The thin plastic hood over a pallet truck's drive unit needs something firm behind its nose panel. Two of these supports do that, one at 480 and one at 770 mm over the floor.

Seen from above, with x from the centre line and y from the fork face toward the nose:

- The chassis side plates have their inner faces at x = ±385.5 and end at y = 1,100. The support is carried there.
- The hood's inside is at about x = ±380 just past the side plates. It curves in to a flat nose panel, whose inner face is at y = 1,374 for about 245 mm to each side.
- The hood's M6 screws come in from the front at x = ±170.
- The steering motor reaches y = 1,270 within x = 150.

Someone leaning on the hood pushes each screw back with 125 N. Quantity: 600 a year.

A strip bent to a hoop reaches both side plates and passes round the motor, with no other bracket. It is laser-cut from 6.35 mm S235, 40 mm high, and bent four times.

The ends lie flat inside the side plates from y = 1,010 to 1,070, for welding. The strip turns inward before the plates end, because going straight on at x = 385.5 would run into the hood. From there it slants to x = ±215, inside the curve, and crosses at y = 1,374, where the nose panel rests on it.

The screws go into M6 threads cut in the strip itself, 6.35 mm deep, so there are no loose nuts behind the hood.

Taken as a plain arm from the side plate, each half sees 125 N x 215 mm on a section modulus of 269 mm³, or 100 MPa. The real hoop is held at both ends and sees less.

The part in CadQuery (millimetres):

```python
"""Hood hoop. z = 0 is the strip's mid-height, on the screws' axes, which lies 480 or 770 over the floor."""

import cadquery as cq

T6 = 6.35
T10 = 9.53
SIDES = (-1, 1)
HALF = 395
INNER = HALF - T10
SKIN = 4
HOOD_Y = 1378
HOOP_X = 170


def both_sides(corners):
    """The right half of an outline, closed by its mirror image."""
    return [*corners, *[(-x, y) for x, y in reversed(corners)]]


def hoop_path(foot):
    """The outer face of the hoop, with its legs down to y = foot."""
    return both_sides([(INNER, foot), (INNER, 1070), (215, HOOD_Y - SKIN)])


def make_hood_hoop():
    outer = (
        cq.Workplane("XY")
        .polyline(hoop_path(1010))
        .close()
        .extrude(20, both=True)
        .edges("|Z and (not <Y)")
        .fillet(9 + T6)
    )
    # The opening runs out below the feet of the legs
    opening = (
        cq.Workplane("XY")
        .polyline(hoop_path(1010 - 2 * T6))
        .close()
        .offset2D(-T6, "intersection")
        .extrude(20, both=True)
        .edges("|Z and (not <Y)")
        .fillet(9)
    )
    holes = (
        cq.Workplane("XZ", origin=(0, HOOD_Y - SKIN, 0))
        .pushPoints([(s * HOOP_X, 0) for s in SIDES])
        .circle(6 / 2)
        .extrude(T6)
    )
    return outer.cut(opening).cut(holes)


result = make_hood_hoop()
```
